All the switchgear of a laboratory machine, about 7 kg, has to stand on one carrier that is wired on the bench and then set into the cabinet. It rests on two rails and is held by four M5 screws, at x 0 and 350 mm and 230 mm to either side of the middle (y 0). Devices with M4 screws stand at x 10, 60, 110, 185 and 280, each at y 24 and 196. A top-hat rail is fixed at x 5 and 345, y -130, a wiring duct at the same x, y -34, and an earth terminal at x 340, y 60. There is room from x -90 to 378 and 255 mm to either side. The air is dry and fan-blown; 20 are needed a year.

The carrier is a flat plate, 390 by 490 mm, laser-cut from 5052. Folded sheet would be lighter, but it would need a press-in nut for each of the fifteen M4 screws. At 5 mm the plate takes the threads itself, seven turns of M4.

It is also stiff enough. 70 N spread over the 460 mm between the screws bend it by 5 × 70 × 460³ / (384 × 70,000 × 4,060) = 0.3 mm.

Four 5.5 mm holes take the rail screws and fifteen tapped holes take the devices, all drilled through from one side. The corners are rounded to 3 mm. I leave the plate uncoated, so that the drives' feet and the earth terminal touch bare metal.

The model, in CadQuery:

```python
"""Electrical plate. Here x counts from the middle of the cabinet, and is 40 more than in the brief: the rail screws are at x 40 and 390."""

import cadquery as cq

SIDES = (-1, 1)
CLEARANCE = {2: 2.4, 2.5: 2.9, 3: 3.4, 4: 4.5, 5: 5.5, 6: 6.6, 8: 9}  # ISO 273 medium
PROFILE = 40
SLOT_OFF = 10
FRAME_W = 520
UPRIGHT_Y = (FRAME_W - PROFILE) / 2
INNER_SLOT_Y = UPRIGHT_Y - SLOT_OFF
SHELF_W = 490
SHELF_INSET = 20
GEAR_PLATE_X, GEAR_PLATE_T = (20, 410), 5  # electrical plate and all that stands on it
GEAR_PLATE_SCREWS = [(x, s * INNER_SLOT_Y) for s in SIDES for x in (GEAR_PLATE_X[0] + SHELF_INSET, GEAR_PLATE_X[1] - SHELF_INSET)]
DRIVE_X = {"lift": 50, "turn": 100, "reach": 150, "rotor": 225}
DRIVE_Y = 110
DRIVE_EAR = 86
RESISTOR_X = 320
DIN_X = 215
DIN_Y = -130
DIN_L = 370
GEAR_SCREWS = [(x, DRIVE_Y + s * DRIVE_EAR) for x in (*DRIVE_X.values(), RESISTOR_X) for s in SIDES]
DIN_SCREWS = [(DIN_X + s * (DIN_L / 2 - 15), DIN_Y) for s in SIDES]
EARTH_AT = (380, 60)
DUCT_Y = -34
DUCT_SCREWS = [(x, DUCT_Y) for x, _ in DIN_SCREWS]


result = (
    cq.Workplane("XY", origin=(GEAR_PLATE_X[0], 0, 0))
    .box(GEAR_PLATE_X[1] - GEAR_PLATE_X[0], SHELF_W, GEAR_PLATE_T, centered=(False, True, False))
    .edges("|Z")
    .fillet(3)
    .faces(">Z")
    .workplane(origin=(0, 0, 0))
    .pushPoints(GEAR_PLATE_SCREWS)
    .hole(CLEARANCE[5])
    .faces(">Z")
    .workplane(origin=(0, 0, 0))
    .pushPoints(GEAR_SCREWS + DIN_SCREWS + DUCT_SCREWS + [EARTH_AT])
    .hole(4)
)
```
